One axle carries both wheels of a 76 g toy car and the gear that drives them. Positions are measured from the axle's middle.

- Bearings: 2.2 mm holes in 0.5 mm sheet at ±30.55 mm. The kit's shaft size is 2 mm.
- Gear: bore 1.97 mm, from −35.2 to −30.9 mm.
- Collar: soft plastic, bore 1.9 mm, from 31.3 to 34.1 mm.
- Wheels: blind bores of 1.77 mm, 7.3 mm deep, opening at ±42.7 mm with a 0.3 mm lead-in. The axle bottoms in both.
- Gear and collar go on over the wheel seats, which must not score them.
- Torque: 7.6 mN m at most.
- A child presses the wheels on by hand with about 80 N along the axle.
- Indoors; it should not rust.
- Quantity: 100,000 a year.

Plain wire would need the same diameter throughout, and the wheel seats would then scrape the bores of gear and collar. So the 2 mm C10C wire is cut to about 97 mm, and a header draws it out to 100 mm as it reduces the last 7.3 mm at each end to 1.8 mm. That is 0.03 mm over the wheels' bores. Heading wastes no metal and is quick at this volume; nickel plating keeps off rust.

Each step is a cone 0.25 mm long that lies in the mouth of a hub. The tips have 0.3 mm points to find the bores.

Knurls rolled under the hubs afterwards rise 0.1 mm on the diameter and carry the torque. Those on the wheel seats reach 1.9 mm, no more than the collar's bore.

Under the 80 N push, a 100 mm pin-ended wire buckles at π² × 210,000 × 0.785/100² = 163 N, twice the load.

CAD program (CadQuery, mm):

```python
"""Axle."""

import cadquery as cq

SHAFT_D = 2
LEAD_IN = 0.3
PADDLE_W = 11.6
TRACK = 97
AXLE_L = 100
SPIGOT_D, SPIGOT_CONE = 1.8, 0.25   # the ends are drawn down, so that gear and collar pass the wheels' knurls untouched
WHEEL_BORE_DEPTH = (AXLE_L - TRACK + PADDLE_W) / 2


def axle_profile():
    """From one end to the other, as (radius, z). Each step lies in the mouth of a wheel's hub."""
    end, step = AXLE_L / 2, AXLE_L / 2 - WHEEL_BORE_DEPTH
    half = [(SHAFT_D / 2, step), (SPIGOT_D / 2, step + SPIGOT_CONE), (SPIGOT_D / 2, end - LEAD_IN), (SPIGOT_D / 2 - LEAD_IN, end), (0, end)]
    return [(r, -z) for r, z in reversed(half)] + half


# Straight knurls under the gear and both wheels; a diamond knurl under the collar, which it holds endwise
axle = (
    cq.Workplane("XZ")
    .polyline(axle_profile())
    .close()
    .revolve(360, (0, 0, 0), (0, 1, 0))
)

result = axle
```
